- Closes the rear of the drive bay in a bench instrument, and carries its three sockets and the frame's one earth point.
- Datum: middle of the bay, on the base's upper face; x sideways, z up.
- The bay is 88.9 mm high between base and table. Its side walls are 6.35 mm thick, centred at x ±85.5, and have M3 threads in their rear ends at z 20 and 69. They end 6.35 mm ahead of the base's rear edge.
- Drive socket: 16 mm thread reaching 11.5 mm from its flange; nut 18 mm across flats, 2 mm thick. Its wires arrive low, on the middle line.
- Two signal sockets: 16 mm thread reaching 10 mm from the flange; nut 19 mm across flats, 2 mm thick. Their plugs screw into an M12 thread inside the shell. Their leads come down through the table at x ±50.
- All sockets go in from inside, already wired. As much thread as possible must stay free for the plugs.
- Signal shells and the earth tag (M3) need metal contact. So do the panel's four screws, through which the rest of the frame is earthed.
- Made 20 times a year.

The drive socket's short thread decides the shape, because its plug screws onto the outside of it. Through a full 6.35 mm plate and a 2 mm nut, the socket would show only 3.15 mm of thread to its plug. So I thin the panel to 2 mm round each socket, from the outside, and 7.5 mm stays free. The signal sockets would also work in a full plate, as their plugs screw in inside the shell; there the recess only sinks the nut. The plate keeps its full thickness elsewhere.

The recesses are 28 mm wide for the signal sockets and 26 mm for the drive socket. The nuts measure about 22 and 21 mm over their corners, which leaves room for a thin socket spanner.

The drive socket sits low in the middle, at z 16.5, near its wires. The signal sockets sit higher, at x ±30, z 50, each on the side where its lead comes down.

The panel is milled from 6061, 177.4 mm wide to cover both wall ends, and 88.7 mm high so that it slips in under the table. It is anodised black, but the signal sockets' seats, the M3 earth point and the seats under the four screws' heads stay bare, because anodising insulates. Through these screws the earth point reaches the walls, and with them the frame.

The part in CadQuery (millimetres):

```python
"""Socket panel. y counts from the middle of its thickness, toward the outside."""

import cadquery as cq

CLEAR = {2: 2.4, 2.5: 2.9, 3: 3.4, 4: 4.5, 5: 5.5, 6: 6.6, 8: 9}
QUARTER = 6.35
TABLE_W = 177.4
WALL_H = 88.9
WALL_X = (TABLE_W - QUARTER) / 2
PANEL_H = WALL_H - 0.2
PANEL_SCREWS = (20, 69)
PANEL_T, DRIVE_Z, DRIVE_RECESS, SIGNAL_X, SIGNAL_Z, SIGNAL_RECESS = 2, 16.5, 26, 30, 50, 28  # its sockets
EARTH_AT = (-17, 31)  # the frame's one earth point, on the socket panel
GX16 = (16, 6, 7.6, 1, 11.5, 19, 2.5, 7.5, 4.5, 13.2, 18)
M12 = (16, 11, 6.5, 0.7, 10, 20, 3, 9, 4, 12, 19)
SIDES = (-1, 1)

# drawn on the outside face, with the depth running inward
panel = cq.Workplane("XZ", origin=(0, QUARTER / 2, 0)).box(
    TABLE_W, PANEL_H, QUARTER, centered=(True, False, False)
)
for places, socket, recess in [
    ([(0, DRIVE_Z)], GX16, DRIVE_RECESS),
    ([(s * SIGNAL_X, SIGNAL_Z) for s in SIDES], M12, SIGNAL_RECESS),
]:
    panel = (
        panel.pushPoints(places).circle(recess / 2).cutBlind(QUARTER - PANEL_T)
        .pushPoints(places).circle((socket[0] + 0.2) / 2).cutBlind(QUARTER)
    )
panel = (
    panel.pushPoints([EARTH_AT]).circle(3 / 2).cutBlind(QUARTER)
    .pushPoints([(s * WALL_X, z) for s in SIDES for z in PANEL_SCREWS])
    .circle(CLEAR[3] / 2).cutBlind(QUARTER)
)

result = panel
```
